This is the top section of the wall of a round engine oil tank whose lid comes off for cleaning. Heights are from the plane where lid and wall meet.

- Lid: its rim is the mirror image of this one. The two touch at height 0, on a circle of 71 mm radius, and squeeze an O-ring of 145 × 6 mm by 20%.
- Clamp: a V band, 164 mm inside at its root, with 20° flanks.
- Lower shell: its open edge is at -91 mm, 139 mm inside; from -107 mm down it is 138 mm inside. The joint must be oil-tight for good.
- Oil swirls down the inside of the wall and must be slowed near -100 mm.
- A sprung insert, 130.1 mm across its feet, is lowered through from above and must not catch.
- 0.5 bar leak test; oil at 130 °C.
- 3,000 a year.

The part needs a rim that turns outward at the top and a brake that turns inward at the bottom, so it is spun from 1 mm stainless 304 as a flanged cup on a split mandrel. The cup's floor is then milled away, and what remains is the ledge.

The rim carries half the O-ring's groove, 2.4 mm deep. Two halves leave 4.8 mm for a 6 mm cord, which is the 20% asked for.

Below -91 mm the wall steps in to 138.4 mm outside. That slips into the 139 mm mouth with 0.3 mm a side, and the lap is TIG welded round its edge.

From -101 mm the wall cones inward at 15° and ends at -107 mm with an opening of 133.2 mm. It brakes the swirl, and its slope leads the insert through with 1.5 mm a side. Pressure hardly matters: 0.05 × 69 / 1 = 3.5 MPa.

The part in OpenSCAD (millimetres):

```openscad
// Upper shell.

$fn = 96;

T = 1;  // sheet thickness
LAP_PLAY = 0.6;
BODY_R = 70;
BAND_R = 70.3;
MOUTH_R = 70.5;
BAND_Z = -73;
SEAM_Z = -91;
// the lap ends in a coned ledge, which leads the insert past it
LEDGE_Z = -107;
LEDGE_H = 6;
LEDGE_SLOPE = 15;
CHANNEL_R = 72.5;
CHANNEL_H = 2.4;
FLANK_R = 77.5;
FLANK = 20;
RIM_R = 81;

// Height of the lid's rim, on the underside of its flank; this shell's upper face mirrors it.
function flank_z(r) = CHANNEL_H - (r - FLANK_R) * tan(FLANK);

// Each point is [radius, height, corner fillet].
LAP_R = MOUTH_R - 2 * T - LAP_PLAY / 2;
RIM = [
    [CHANNEL_R, 0, 2],
    [CHANNEL_R + 1.5, CHANNEL_H, 1.5],
    [FLANK_R, CHANNEL_H, 3],
    [RIM_R, flank_z(RIM_R), 0]
];
UPPER_SKIN = [
    for (i = [len(RIM) - 1 : -1 : 0]) [RIM[i].x, -RIM[i].y, RIM[i].z],
    [BODY_R - T, 0, 2],
    [BODY_R - T, BAND_Z + 0.5, 2],
    [BAND_R - T, BAND_Z - 0.5, 2],
    [BAND_R - T, SEAM_Z + 1.3, 2],
    [LAP_R, SEAM_Z, 2],
    [LAP_R, LEDGE_Z + LEDGE_H, 4],
    [LAP_R - (LEDGE_H + 3) * tan(LEDGE_SLOPE), LEDGE_Z - 3, 0]
];

function xy(p) = [p.x, p.y];
function run(a, b) = (xy(b) - xy(a)) / norm(xy(b) - xy(a));
function left(v) = [-v.y, v.x];

// Fillet arc at b, on the face that lies d to the left of the skin.
function corner(a, b, c, d) =
    let (
        u = run(a, b),
        v = run(b, c),
        turn = atan2(cross(u, v), u * v),
        r = sign(turn) * b.z,
        // length that the fillet takes off the straights beside it
        trim = b.z * tan(abs(turn) / 2),
        centre = xy(b) - u * trim + left(u) * r,
        steps = ceil(abs(turn) * $fn / 360)
    )
    [for (i = [0 : steps])
        let (t = turn * i / steps)
        centre - (left(u) * cos(t) - u * sin(t)) * (r - d)];

function face(skin, d) =
    let (n = len(skin) - 1)
    [
        xy(skin[0]) + left(run(skin[0], skin[1])) * d,
        for (i = [1 : n - 1]) each corner(skin[i - 1], skin[i], skin[i + 1], d),
        xy(skin[n]) + left(run(skin[n - 1], skin[n])) * d
    ];

module sheet_section(skin, thickness) {
    near = face(skin, 0);
    far = face(skin, thickness);  // the sheet's other face
    polygon(concat(near, [for (i = [len(far) - 1 : -1 : 0]) far[i]]));
}

module below() {
    translate([0, LEDGE_Z - LEDGE_H])
        square([RIM_R, LEDGE_H]);
}

rotate_extrude($fn = 360)
    difference() {
        sheet_section(UPPER_SKIN, T);
        below();
    }
```
